For transport, a strap holds the crawler's lift folded. It loops over the head of an M5 button screw on each side of a small lug under the arm. Design that lug; 120 a year, one per crawler.

Datum: the centre of its seat, on the flat underside of the arm's 3 mm cover. Two M3 × 8 screws come down through the cover, 4 mm either side of the middle, across the arm. Their 3.4 mm holes open into a room with gas at 0.5 bar, so the joint must seal, and these screws' threads may not run through. Along the arm there are 13 mm to the cover's front end. Sideways, keep within 16 mm of the middle, clear of the cover's own screws.

A jolt on the road can pull the strap with 150 N. The lug is washed with the crawler and drags past rags in the sewer.

Leakage matters more than strength here. The M3 threads end blind, with their core holes 6.8 mm deep, and each is ringed at the seat by a recess 6.2 mm wide and 0.8 mm deep for a small O-ring. The gas stops there.

The M5 thread for the strap's two screws runs straight across, 10.5 mm below the seat. That leaves 1.2 mm of metal between it and the M3 holes, but only if these end flat: a drill's 118° point, 0.75 mm long, would leave 0.45 mm. So drill them until the point is 6.8 mm deep, and finish the bottom with a 2.5 mm end mill.

The lug's body is 20 mm wide, and on each side a round neck, 7 mm across and 3 mm long, stands out from it round the M5 thread. The screw's head seats on the neck's end. Flat on the body's side it would leave the strap no room, and a pulled loop would slide off its dome. On the neck, a strap up to 3 mm thick lies behind the 9.5 mm head, which stands out 1.25 mm all round. The screws are M5 × 6, so each reaches 3 mm past its neck into the body. The 2.75 mm heads end 15.75 mm from the middle, within the 16 mm allowed. Along the arm it tapers from 22 mm at the seat to 16 mm, and the lower end is rounded with 8 mm radii, so rags slide off. On the necks, though, a rag can catch behind the screw heads: look there at each wash, and pull it out. It is 17 mm high.

A pull of 150 N is little for threads of this size, so 6061-T6 is strong enough. Even if all of it hangs at the outer end of one neck, it bends the neck's root, a ring of 7 mm round the 5 mm thread, with only 18 MPa. The lug is milled from bar, in one piece with its necks. The M5 thread is 26 mm long, so it needs a tap with a thin shank.

CAD program (build123d, mm):

```python
"""Strap lug."""

from functools import cache
from build123d import *

PITCH = {2: 0.4, 2.5: 0.45, 3: 0.5, 4: 0.7, 5: 0.8, 6: 1, 7: 1, 8: 1.25, 10: 1, 12: 1, 16: 1.5}
THIN_GROOVE_DEEP = 0.8
LUG_X = 13  # from the middle to the seat of each strap screw's head
LUG_NECK_D = 7
LUG_NECK_L = 3
LUG_DROP = 9
LUG_EYE = 10.5
LUG_R = 8
LUG_SCREWS = (-4, 4)
LEFT = (1, 0, 0)
REAR = (0, 1, 0)
UP = (0, 0, 1)


def at(x, y, z, way=UP, across=None):
    """A place whose z axis points along way."""
    return Plane((x, y, z), across or (REAR if abs(way[0]) == 1 else LEFT), way).location


def outline(*corners):
    """A face through corners (u, v) or (u, v, radius)."""
    with BuildSketch() as shape:
        Polygon(*[c[:2] for c in corners], align=None)
        for u, v, radius in (c for c in corners if len(c) == 3):
            fillet(shape.vertices().sort_by_distance((u, v, 0))[0], radius)
    return shape.sketch


def slab(shape, axis, start, end, mode=Mode.ADD):
    """Extrudes a sketch between two stations of an axis; its coordinates are the other two, in their order."""
    plane, sense = {"x": (Plane.YZ, 1), "y": (Plane.XZ, -1), "z": (Plane.XY, 1)}[axis]
    extrude(plane.offset(sense * start) * shape, end - start, dir=plane.z_dir * sense, mode=mode)


@cache
def turned(*rows):
    """A solid about z through rows (diameter, z) or (diameter, z, chamfer)."""
    corners, points = [Vector(row[0] / 2, row[1]) for row in rows], []
    for k, (row, here) in enumerate(zip(rows, corners)):
        beside = (corners[k - 1], corners[(k + 1) % len(rows)])
        points += [here + (p - here).normalized() * row[2] for p in beside] if len(row) == 3 else [here]
    with BuildPart() as body:
        with BuildSketch(Plane.XZ):
            Polygon(*points, align=None)
        revolve(axis=Axis.Z)
    return body.part


def bore(places, *rows):
    """Cuts a hole of rows (diameter, depth) down from each place."""
    tool = turned((0, -rows[0][1]), *[(d, -depth) for d, depth in rows], (0, -rows[-1][1]))
    with Locations(*places):
        add(tool, mode=Mode.SUBTRACT)


def drilled(places, d, depth):
    bore(places, (d, 0), (d, depth))


def tapped(places, m, depth):
    """A blind thread, with its core hole two pitches deeper."""
    bore(places, (m, 0), (m, depth), (m - PITCH[m], depth), (m - PITCH[m], depth + 2 * PITCH[m]))


with BuildPart() as lug:  # its screws' heads take the strap that holds the lift folded
    slab(outline((-LUG_R - 3, 0), (-LUG_R, -LUG_DROP - LUG_R, LUG_R), (LUG_R, -LUG_DROP - LUG_R, LUG_R), (LUG_R + 3, 0)), "x", LUG_NECK_L - LUG_X, LUG_X - LUG_NECK_L)
    add(at(0, 0, -LUG_EYE, LEFT) * turned((0, -LUG_X), (LUG_NECK_D, -LUG_X), (LUG_NECK_D, LUG_X), (0, LUG_X)))  # the necks, on which the strap lies behind the heads
    drilled([at(LUG_X, 0, -LUG_EYE, LEFT)], 5, 2 * LUG_X)
    tapped([at(x, 0, 0) for x in LUG_SCREWS], 3, 5.8)
    drilled([at(x, 0, 0) for x in LUG_SCREWS], 6.2, THIN_GROOVE_DEEP)

result = lug.part
```
